Datum: the front face of a steel axle head, where a bar enters it.

- The part covers this joint and its two sunk screws, 4 mm behind the datum. It also stops a post that slides along the bar.
- Bar: 17.46 mm diameter, running forward.
- Head: 22.5 mm diameter, with an outside thread M24 x 1 from 7 to 12.5 mm behind the datum.
- A hinge arm swings 17 mm behind the datum; stay clear of it.
- Ahead of the datum, take no more than 15 mm, or the post loses travel.
- The post, 26 mm in diameter, is pushed against the part by hand.
- It is handled in the dark and wet with dew. It must come off for service.
- Quantity: 3,000 a year.

This is a threaded cover that also serves as a buffer, so a turned piece of 6061, anodised black, is enough. It slides along the bar on a 17.6 mm bore and screws onto the head until its inner floor meets the head's face. That fixes its place without another stop.

The floor lies 11.5 mm behind the nose, inside the 15 mm allowed. The rear end stops 15.5 mm behind the datum, 1.5 mm short of the swinging arm. Behind the floor, a 22.9 mm bore passes over the head and hides the screws. A 2 mm relief ahead of the M24 thread gives the threading tool room to stop.

The body is 28 mm across, which leaves 2 mm of wall over the thread and 1.85 mm at the relief. The nose is 21 mm across. The shoulder behind it is rounded to 1.5 mm and the ends are chamfered, for the hand.

The model, in OpenSCAD:

```openscad
/*
Collar. Covers the socket and its lock screws.

z runs to the rear from the front of the nose; the datum, the front face of the axle head, is at z = 11.5.
*/

$fn = 96;

RELIEF = 2;  // width of a thread's relief groove
SOCKET_D = 22.5;
COLLAR_D = 28;
COLLAR_L = 27;
COLLAR_R = 1.5;
COLLAR_NOSE_D = 21;
COLLAR_NOSE_L = 10;
COLLAR_FLOOR = 11.5;
COLLAR_THREAD_D = 24;
COLLAR_THREAD_START = 18;
BAR_BORE = 17.6;
CHAMFER = 0.7;
eps = 0.01;

module rod(d, z0, z1) {
    translate([0, 0, z0]) cylinder(d = d, h = z1 - z0);
}

module nose() {
    r = COLLAR_NOSE_D / 2;
    rotate_extrude()
        polygon([
            [0, 0],
            [r - CHAMFER, 0],
            [r, CHAMFER],
            [r, COLLAR_NOSE_L + eps],
            [0, COLLAR_NOSE_L + eps]
        ]);
}

module body() {
    r = COLLAR_D / 2;
    rotate_extrude()
        polygon(concat(
            [[0, COLLAR_NOSE_L]],
            [for (i = [0 : 24])
                let (a = -90 + i * 90 / 24)
                [r - COLLAR_R + COLLAR_R * cos(a),
                 COLLAR_NOSE_L + COLLAR_R + COLLAR_R * sin(a)]],
            [[r, COLLAR_L - CHAMFER],
             [r - CHAMFER, COLLAR_L],
             [0, COLLAR_L]]
        ));
}

difference() {
    union() {
        nose();
        body();
    }
    rod(BAR_BORE, -eps, COLLAR_L + eps);
    rod(SOCKET_D + 0.4, COLLAR_FLOOR, COLLAR_L + eps);
    rod(COLLAR_THREAD_D + 0.3, COLLAR_THREAD_START - RELIEF, COLLAR_THREAD_START);
    rod(COLLAR_THREAD_D, COLLAR_THREAD_START - eps, COLLAR_L + eps);
}
```
